Winds the finger cords of a force-feedback glove. Datum: the axle's axis; heights are above the housing's underside.

- Axle: 3 mm, fixed, up to 16.65.
- Two 0.5 mm cords, one length doubled back, at 8 mm radius; 79 mm paid out, 20 N together.
- Brake disc: 1.4 mm thick, 5.9 mm bore, three 2.3 mm holes at 7 mm radius. It rests between 11.8 and 13.2 and moves down 0.2 onto a cup at 11.6.
- Brass bush, 4.7 mm bore, pressed on from below, top at 13.2.
- Two of the six run without brake, on a pedestal at 9.6.
- Return spring: strip 0.1 x 2.4 mm. Its outer end doubles back round a 0.9 mm edge, 6.8 mm off axis.
- Lid at 16.8, 0.8 mm thick, with two opposite openings, 3 mm wide, between radii 6.75 and 7.75.
- Nearest other spool: 20 mm.
- 9,000 a year.

Acetal slides on a steel axle without grease, and 9,000 pieces a year suit a mould. One shape serves braked and plain positions: its hub ends at 9.6 to stand on the pedestal, and is 4.8 mm across to grip the bush.

The 19 mm flange leaves 1 mm to the next spool. The drum is 15.5 mm across, which puts the cord's middle at 8 mm. Between flange and lid are 2.7 mm, room for two turns of both cords side by side; 79 mm is 1.6 turns.

Two slits leave a 3 mm post, round which the cord doubles without a knot. The drum's wall ends in a rounded catch for the spring, with a flat outside it, so the spring's tail lies below the cord.

Three 2 mm lugs drive the disc and stop 0.3 mm short of the cup. One alone would see 23 N x 0.75 mm / 0.785 mm³ = 22 MPa. Two tenons hold the lid, which lifts off for a new cord.

CAD program (CadQuery, mm):

```python
"""Spool."""

import cadquery as cq

FLOOR = 1.6
CUP_H = 10
CUP_TOP = FLOOR + CUP_H
DISC_GAP = 0.2
DISC_T = 1.4
HUB_D, HUB_Z = 4.8, 9.6  # the spool's hub, and its foot
LUGS = 3
LUG_D = 2
LUG_R = 7
AXLE_D = 3
CORD_D, CORD_R = 0.5, 8
SPOOL_Z = CUP_TOP + DISC_GAP + DISC_T
FLANGE_D, FLANGE_T, DRUM_H, DRUM_BORE = 19, 0.9, 2.7, 13.5
LID_Z = SPOOL_Z + FLANGE_T + DRUM_H
LID_T = 0.8
TENON = 3
SLIT = 1
STRIP_T = 0.1
SPIRAL_STEP = 0.22
HALF_TURNS = 18
HOOK_R = 0.5
SPRING_START = -1.3
SPRING_LEG = 3.1
SPRING_HOOK = 2.4
CATCH_T = 0.9  # the end of the drum's wall, which the spring hooks round
CATCH_X = SPRING_START + SPRING_LEG + HOOK_R + HALF_TURNS * SPIRAL_STEP + STRIP_T + CATCH_T / 2


def tenons():
    """Two arcs of the drum's wall that go on through the lid."""
    lid = cq.Workplane("XY", origin=(0, 0, LID_Z))
    ring = lid.circle(CORD_R - CORD_D / 2).circle(DRUM_BORE / 2).extrude(LID_T)
    return ring.intersect(lid.rect(TENON, FLANGE_D).extrude(LID_T))


hub, drum, floor = HUB_D / 2, CORD_R - CORD_D / 2, SPOOL_Z + FLANGE_T
spool = (
    cq.Workplane("XZ")
    .polyline([
        (AXLE_D / 2 + 0.1, HUB_Z), (hub - 0.2, HUB_Z), (hub, HUB_Z + 0.7), (hub, SPOOL_Z), (FLANGE_D / 2, SPOOL_Z), (FLANGE_D / 2, floor),
        (drum, floor), (drum, LID_Z), (DRUM_BORE / 2, LID_Z), (DRUM_BORE / 2, floor), (AXLE_D / 2 + 0.1, floor),
    ])
    .close()
    .revolve(360, (0, 0), (0, 1))
    .union(tenons())
)

# they leave a post for the cord's bight
slits = (
    cq.Workplane("XY", origin=(0, -drum, floor))
    .pushPoints([(-(TENON + SLIT) / 2, 0), ((TENON + SLIT) / 2, 0)])
    .rect(SLIT, 4)
    .extrude(DRUM_H)
)
# the spring's hook passes here, and its tail lies on a flat under the cord
passage = cq.Workplane("XY", origin=(CATCH_X, HOOK_R, floor)).box(
    4, SLIT + CATCH_T / 2, DRUM_H, centered=(True, False, False)
)
flat = cq.Workplane("XY", origin=(CATCH_X + CATCH_T / 2, HOOK_R - 2 * SPRING_HOOK, floor)).box(
    2, 2 * SPRING_HOOK, DRUM_H, centered=False
)
spool = spool.cut(slits).cut(passage).cut(flat)

catch = (
    cq.Workplane("XY", origin=(CATCH_X, HOOK_R - SPRING_HOOK / 2, floor))
    .slot2D(SPRING_HOOK + CATCH_T, CATCH_T, 90)
    .extrude(DRUM_H)
)
lugs = (
    cq.Workplane("XY", origin=(0, 0, SPOOL_Z - DISC_T + 0.1))
    .polarArray(LUG_R, 0, 360, LUGS)
    .circle(LUG_D / 2)
    .extrude(DISC_T - 0.1)
)

result = spool.union(catch).union(lugs)
```
